An actuator with a 22 mm square socket has to drive a valve stem with a smaller square. Please design the adapter between them, 500 a year.

Heights are in mm above the actuator's mounting face. The stem is Ø22, with a 16.94 square milled on it from 3 to 23; the square's corners keep the Ø22 round, and its flats end in ledges at 3. The socket flares open between 3.5 and 6, and its floor is at 24.5. Nothing else holds the adapter, and it must not be able to come off the stem in service.

The fitter drops it on by hand and lowers the actuator over it. The drive turns 135° back and forth and can give 425 N m if the valve jams. The place is dry inside but damp plant air reaches it, and the stem may be hot from liquid at 130 °C.

The adapter must carry 425 N m between two squares only 5 mm apart in size, so its walls are thin, about 2.1 mm at the corners. On the stem, the loaded half of each side bears on roughly 5 × 20 mm at a lever of 4.5. That gives 425,000 / (4 × 4.5 × 5 × 20) = 236 MPa. 304 yields at about 205, so I take 17-4PH, which also stands the damp.

It is milled to 21.94 square and broached to 17 square. Each fit then has 0.06 of play and goes together by hand. A Ø17.5 hole is made first, slightly wider than the square, so the broach only has to cut the four corners.

The length is 20, the whole of the stem's square. It rests on the stem's ledges and ends 1.5 below the socket's floor. If it creeps upward it stops there, with 18.5 still on the stem. The ends are bevelled 1 to find the socket, and the long corners 2.

CAD program (OpenSCAD, mm):

```openscad
// Drive sleeve. Its lower end lies on z = 0, which is 3 above the actuator's mounting face.

$fn = 96;

SQUARE_PLAY = 0.06;
LEAD_IN = 1;
F10_SQUARE = 22;
STEM_SQUARE = 17;
// The ends of the stem's square, counted from the valve's centre, 155 below the mounting face.
SQUARE_Z = 158;
STEM_TOP = 178;
SLEEVE_L = STEM_TOP - SQUARE_Z;  // it ends 23 above the mounting face, and an ISO 5211 socket takes 24
SLEEVE_CORNER = 2;
SLEEVE_PILOT = 17.5;
eps = 0.01;

// A round boss or hole between two heights.
module disc(d, z0, z1) {
    translate([0, 0, min(z0, z1)])
        cylinder(d = d, h = abs(z1 - z0));
}

module slab(length, width, z0, z1) {
    translate([-length / 2, -width / 2, min(z0, z1)])
        cube([length, width, abs(z1 - z0)]);
}

// A square with its corners cut off.
module chamfered_square(size, corner) {
    hull() {
        square([size, size - 2 * corner], center = true);
        square([size - 2 * corner, size], center = true);
    }
}

// The outside, with a lead-in at both ends.
module sleeve_body() {
    size = F10_SQUARE - SQUARE_PLAY;
    hull() {
        linear_extrude(SLEEVE_L)
            offset(delta = -LEAD_IN)
                chamfered_square(size, SLEEVE_CORNER);
        translate([0, 0, LEAD_IN])
            linear_extrude(SLEEVE_L - 2 * LEAD_IN)
                chamfered_square(size, SLEEVE_CORNER);
    }
}

module sleeve() {
    difference() {
        sleeve_body();
        disc(SLEEVE_PILOT, -eps, SLEEVE_L + eps);
        slab(STEM_SQUARE, STEM_SQUARE, -eps, SLEEVE_L + eps);
    }
}

sleeve();
```
